Two radio aerials of a drone hang beside its metal body, and each needs a holder.
- Wall: upright, 1.5 mm aluminium, 40 mm high. It has an 11.6 mm cable hole at half height and M3 nuts 16 mm to either side of it.
- Aerial: up to 120 mm long and 16 g, hanging straight down with its axis at least 60 mm from the wall.
- It screws to an SMA jack with a 6.35 mm thread, an 8 mm hexagon and a nut. The jack stands 5 mm above its panel and is already on its 1.8 mm lead, which leaves it sideways; the lead's other end, a 4 mm plug, goes through the wall.
- Rain must not run along the lead into the body, and water must not collect.
- The sheet's edge must not chafe the lead.
- Needed: 80 a year.

The holder is a hood: closed on top and at the sides, open below, so rain runs off and nothing collects. That hollow shape with a slotted shelf would take several set-ups to mill, and 80 a year do not pay for a mould. It is sintered from black PA12, which also keeps metal away from the aerial.

The hood is 20 mm wide and 17 mm high with 2.5 mm walls, and puts the aerial 70 mm from the wall. The jack comes up through the open underside and slides outward into a 6.5 mm slot in the shelf, where its nut clamps it.

A 44 x 24 x 4 mm flange takes the two M3 screws. The screws place the bracket, with 0.2 mm of room all round in their 3.4 mm holes. Behind the flange a spigot, 11 mm across and 2.5 mm long, enters the wall's hole with 0.3 mm all round. Its 8 mm bore lines the sheet's edge where the lead passes.

The model, in build123d:

```python
"""Aerial bracket. Stands out along x from the wall: a hood over the coaxial lead, open below, into whose slotted shelf the jack slides."""

from build123d import *

M3_CLEAR = 3.4
SMA_HOLE = 6.5
AERIAL_REACH = 70
SPIGOT_WALL = 1.5
SPIGOT_L = 2.5
BRACKET_W, BRACKET_H, BRACKET_WALL, BRACKET_FLANGE, BRACKET_SCREW, BRACKET_WAY, BRACKET_FLOOR = 20, 17, 2.5, (44, 24, 4), 16, 8, -10
BRACKET_SHELF = 7  # the floor reaches this far back from the jack; the rest is open below
DOWN = (Align.CENTER, Align.CENTER, Align.MAX)


def facing(at, normal):
    return Location(Plane(at, z_dir=normal))


end, inside = AERIAL_REACH + BRACKET_W / 2, BRACKET_W - 2 * BRACKET_WALL
with BuildPart() as bracket:
    with BuildSketch(Plane.YZ):
        RectangleRounded(*BRACKET_FLANGE[:2], 5)
        with GridLocations(2 * BRACKET_SCREW, 0, 2, 1):
            Circle(M3_CLEAR / 2, mode=Mode.SUBTRACT)
    extrude(amount=BRACKET_FLANGE[2])
    with BuildSketch(Plane.XY.offset(BRACKET_FLOOR)):
        Rectangle(AERIAL_REACH, BRACKET_W, align=(Align.MIN, Align.CENTER))
        with Locations((AERIAL_REACH, 0)):
            Circle(BRACKET_W / 2)
    extrude(amount=BRACKET_H)
    with BuildSketch(Plane.XY.offset(BRACKET_FLOOR + BRACKET_WALL)):
        with Locations(((BRACKET_FLANGE[2] + end - BRACKET_WALL) / 2, 0)):
            SlotOverall(end - BRACKET_WALL - BRACKET_FLANGE[2], inside)
    extrude(amount=BRACKET_H - 2 * BRACKET_WALL, mode=Mode.SUBTRACT)
    with BuildSketch(Plane.XY.offset(BRACKET_FLOOR)):
        with Locations((BRACKET_FLANGE[2] + inside / 2, 0)):
            Circle(inside / 2)
            Rectangle(AERIAL_REACH - BRACKET_SHELF - BRACKET_FLANGE[2] - inside / 2, inside, align=(Align.MIN, Align.CENTER))
        with Locations((AERIAL_REACH - BRACKET_SHELF / 2, 0)):
            SlotCenterToCenter(BRACKET_SHELF, SMA_HOLE)
    extrude(amount=BRACKET_WALL, mode=Mode.SUBTRACT)
    with Locations(facing((0, 0, 0), (1, 0, 0))):
        Cylinder(BRACKET_WAY / 2 + SPIGOT_WALL, SPIGOT_L, align=DOWN)
        Cylinder(BRACKET_WAY / 2, 2 * BRACKET_W, mode=Mode.SUBTRACT)

result = bracket.part
```
